A user who replaces a magnetic switch on a gripper wants the new one in the same place without setting it again. A small stop, clamped in the switch's slot, marks the position.
- Slot: round, 4.2 mm across, centred 1.9 mm below the body's face, with a mouth 3.4 mm wide along it. It is open at one end.
- The stop slides in from that end, holds at any height, and must not stand above the face.
- Clamping: an M2×3 set screw, turned from the front, standing on the slot's floor.
- Load: a push from a finger on the switch.
- The slot's coating must not be scratched.
- Indoor air with traces of oil.
- 3,000 a year.

The slot holds the stop if something lifts it against the lips of the mouth. The set screw does that: it runs through the stop, stands on the floor and pushes the stop outwards.

So the body is a 3.9 mm round, free to slide in the 4.2 mm slot but too wide for the 3.4 mm mouth. Towards the front it becomes a 3 mm wide neck, which sits in the mouth and keeps the screw facing out once the stop is lifted. Until then the stop can roll over in the slot, as its section fits in a 4.1 mm circle, so it must be slid in with the driver in the screw. The neck is cut flat 1.5 mm from the axis and stays just below the body's face when clamped. A length of 4.8 mm keeps it from tipping.

I mould it in PA6-GF30, which is kind to the coating, and then drill and tap it. A standard steel set screw is not kind to it: its tip turns under load on the slot's floor and scratches the coating there. So I use a slotted brass M2×3 set screw with a flat point (ISO 4766). Brass is softer than the coating, so the screw's tip wears instead. It is turned with a 1.5 mm blade, which passes through the tapped hole. The model shows only the stop's body, without a screw. The screw finds only about 2.7 mm of thread in plastic, so it must be tightened lightly, to 0.1 N m at most.

CAD program (build123d, mm):

```python
"""Sensor stop. It lies along y, with its screw along z."""

from build123d import *

STOP_D = 3.9
STOP_L = 4.8
STOP_NECK = 3
STOP_FACE = 1.5
STOP_SCREW_D = 2  # a brass screw: a steel tip scratches the slot's coating


def sensor_stop_blank():
    with BuildPart(mode=Mode.PRIVATE) as blank:
        with BuildSketch(Plane.XZ):
            Circle(STOP_D / 2)
            with Locations((0, STOP_FACE)):
                Rectangle(STOP_D, STOP_D, align=(Align.CENTER, Align.MIN), mode=Mode.SUBTRACT)
            Rectangle(STOP_NECK, STOP_FACE, align=(Align.CENTER, Align.MIN))
        extrude(amount=STOP_L / 2, both=True)
    return blank.part


with BuildPart() as stop:
    add(sensor_stop_blank())
    Hole(STOP_SCREW_D / 2)

result = stop.part
```
